The lower front of a benchtop laboratory instrument is closed by this panel, which hides the electronics and is wiped with detergent and 70% ethanol. From the midpoint between the front screw holes, on the underside of the 12 mm base plate, those holes, 4.5 mm wide for 3.5 x 22 mm tapping screws, lie at ±80 mm and a second pair at ±127 mm, 38 mm behind; the plate's front edge bows from 1.5 mm behind at its corners to 15.5 mm ahead in the middle. The side panels begin 68 mm behind, with inner faces 144 mm from the centreline at the foot and 151 mm at 190 mm up, and the console above overhangs with a skirt that ends about 165 mm up, its inner face 35 mm ahead at the corners and 51 mm in the middle; at the sides, beside the front screw holes and 182 mm up, that face is 157.8 mm from the centreline. No screw may show in front, 200 are made a year, and tooling has to stay far below the cost of a steel injection mould.

At 200 a year, a curved panel this wide can't repay a steel injection mould. I cast it in polyurethane in a low-pressure mould and paint it. The wall is 4 mm, which this casting fills well.

Four lugs inside stand on the base plate. Screws come up through the plate into 2.8 mm holes, 12 mm deep, so none shows in front. The lugs lie across the mould's pull and need slides.

The ends run 10 mm behind the side panels with a gap of 0.5 mm, which hides the joint and allows for the casting's spread. The top edge ends about 10 mm above the console skirt's lower edge, out of sight. From there a lip about 3 mm thick reaches forward and narrows the opening under the console. Beside the front screw holes the lip clears the skirt's sides by about 0.9 mm. A lip 0.6 mm wider on each side would leave only about 0.35 mm, less than the 0.5 mm that I allow for the casting's spread at the ends.

The front follows the base plate's bow, and its middle, 110 to 118 mm wide, stands proud as a step.

CAD program (CadQuery, mm):

```python
"""Front panel. Z points up and the front faces -Y; the brief's datum lies at (0, -204, 18)."""

import cadquery as cq

FAR = 500
PILOT = 2.8


def pair(*points):
    """The points, and their mirror images on the left."""
    return [(side * x, *rest) for side in (1, -1) for x, *rest in points]


def span(size, middle=0):
    return middle - size / 2, middle + size / 2


def outward(x, land):
    """From just inside a screw to beyond the cover on its side."""
    return (x - land, 200) if x > 0 else (-200, x + land)


WALL = 4
EDGE = 2
SEAM = 53
REAR = 242
LEDGE = (170, 156, -240, 11, 193, 187, 259)
LOWER = ((18, 141.5, -212.5, 17, 159, 163, REAR), (244, 147, -218, 17, 170, 174, REAR))
BELLY = ((16, 55, -225, 7), (244, 60, -230, 7))
SIDE_SEAM = -136
SIDE_STEP = 4.5
FRONT_LUGS = pair((80, -204))
CORNER_LUGS = pair((127, -166))
BASE = (18, 30)
LUG_Z = (BASE[1], BASE[1] + 14)


def slab(xs, ys, zs):
    return cq.Workplane("XY", origin=(xs[0], ys[0], zs[0])).box(
        xs[1] - xs[0], ys[1] - ys[0], zs[1] - zs[0], centered=False
    )


def side_view(*points):
    """A prism across the product, through (y, z) points."""
    return cq.Workplane("YZ").polyline(points).close().extrude(FAR, both=True)


def outline(row, inset=0):
    """The barrel-shaped plan of a cover."""
    z, x0, y0, bow, x1, x2, y2 = row
    x0, y0, x1, x2, y2 = x0 - inset, y0 + inset, x1 - inset, x2 - inset, y2 - inset
    return (
        cq.Workplane("XY", origin=(0, 0, z))
        .moveTo(-x0, y0)
        .threePointArc((0, y0 - bow), (x0, y0))
        .threePointArc((x1, SEAM), (x2, y2))
        .lineTo(-x2, y2)
        .threePointArc((-x1, SEAM), (-x0, y0))
        .close()
    )


def hull(rows, inset=0):
    wires = [outline(row, inset).val() for row in rows]
    return cq.Workplane(obj=cq.Solid.makeLoft(wires, True))


def band(rows, inset=0, rear=FAR):
    """A body with a bowed front and flat sides."""
    wires = []
    for z, x, y, bow in rows:
        x, y = x - inset, y + inset
        plan = (
            cq.Workplane("XY", origin=(0, 0, z))
            .moveTo(-x, y)
            .threePointArc((0, y - bow), (x, y))
            .lineTo(x, rear)
            .lineTo(-x, rear)
            .close()
        )
        wires.append(plan.val())
    return cq.Workplane(obj=cq.Solid.makeLoft(wires, True))


# lip that narrows the opening under the console, clear of the skirt's sides by more than the casting's spread
ledge = outline(LEDGE, WALL + 1.5).extrude(FAR, both=True).intersect(
    side_view((-250, 188), (-205, 198), (-205, 210), (-250, 210))
)

cavity = hull(LOWER, SIDE_STEP + WALL).union(band(BELLY, WALL, -195))
for x, y in FRONT_LUGS:
    cavity = cavity.cut(slab(span(14, x), (-240, y + 7), LUG_Z))
for x, y in CORNER_LUGS:
    cavity = cavity.cut(slab(outward(x, 7), span(14, y), LUG_Z))

pilots = (
    cq.Workplane("XY", origin=(0, 0, BASE[1]))
    .pushPoints(FRONT_LUGS + CORNER_LUGS)
    .circle(PILOT / 2)
    .extrude(12)
)

panel = (
    hull(LOWER, SIDE_STEP)
    .edges()
    .filter(lambda e: BASE[1] < e.Center().z < 200)
    .fillet(EDGE)
    .union(band(BELLY, 0, -200))
    .union(ledge)
    .cut(cavity)
    .intersect(side_view((-250, 0), (SIDE_SEAM + 10, 0), (SIDE_SEAM + 10, 218), (-250, 191)))
    .cut(pilots)
)

result = panel
```
